- One of two side walls of a robot's box column, 450 mm deep and 3,215 mm tall between foot plate and head. Datum: the wall's lower edge and the middle of its depth.
- A front wall is welded to its inner face 188 mm ahead of the middle, and a web 122 mm behind it. The space behind the web is a cable duct, which ends at the column's back.
- Cables and an air hose, up to 16 mm thick, leave the duct through this wall at four places, 1,595 to 1,715 mm up. Each place has a rubber grommet for a 22 mm hole.
- Two M12 x 1 limit switches look through it at the lift, 205 mm ahead of the middle, at 464 and 2,936 mm up.
- The column bends with 3.7 kN m in the plane of this wall; half of it falls here.
- Dry hall with food dust; 30 pieces a year.

A long flat wall with six holes needs no more than stock: S235 wide flat of 450 x 6 mm, sawn to 3,215 mm and drilled. The full depth stands in the plane of bending, so 6 mm is enough: 1.85 x 10⁶ x 225 / (6 x 450³ / 12) = 9 MPa.

The four 22 mm cable holes sit 175 mm behind the middle, halfway across the duct. They stand one above the other at 40 mm pitch, which leaves 18 mm of steel between them and takes little from the wall's depth.

The switch holes are tapped M12 x 1 right through the wall. Each switch screws in from outside until its gap to the lift is right, and a nut locks it. No bracket is needed.

The part in CadQuery (millimetres):

```python
"""Column chain side."""

import cadquery as cq

LIFT_DOWN, LIFT_UP = 1850, 550  # 2400 working stroke
SWITCH_TRIP = 5
FOOT_TOP = 425
COLUMN_DEPTH = 450
WALL_T = 6
COLUMN_TOP = 3640
COLUMN_L = COLUMN_TOP - FOOT_TOP
OUTLET_X, OUTLET_D, OUTLET_LEVELS = 175, 22, (2020, 2060, 2100, 2140)  # cables leave the duct here
BRACKET_Z = 2750
BRACKET_H = 50
SWITCH_X = -205
SWITCH_D = 12
BOTH = (-1, 1)
BRACKET_ENDS = (BRACKET_Z - LIFT_DOWN, BRACKET_Z + BRACKET_H + LIFT_UP)
SWITCH_LEVELS = [z + way * (SWITCH_TRIP + SWITCH_D / 2) for z, way in zip(BRACKET_ENDS, BOTH)]

side = (
    cq.Workplane("XY")
    .box(COLUMN_DEPTH, WALL_T, COLUMN_L, centered=(True, True, False))
    .copyWorkplane(cq.Workplane("XZ", origin=(0, -WALL_T / 2, 0)))
    .pushPoints([(OUTLET_X, z - FOOT_TOP) for z in OUTLET_LEVELS])
    .hole(OUTLET_D)
    .pushPoints([(SWITCH_X, z - FOOT_TOP) for z in SWITCH_LEVELS])
    .hole(SWITCH_D)
)

result = side
```
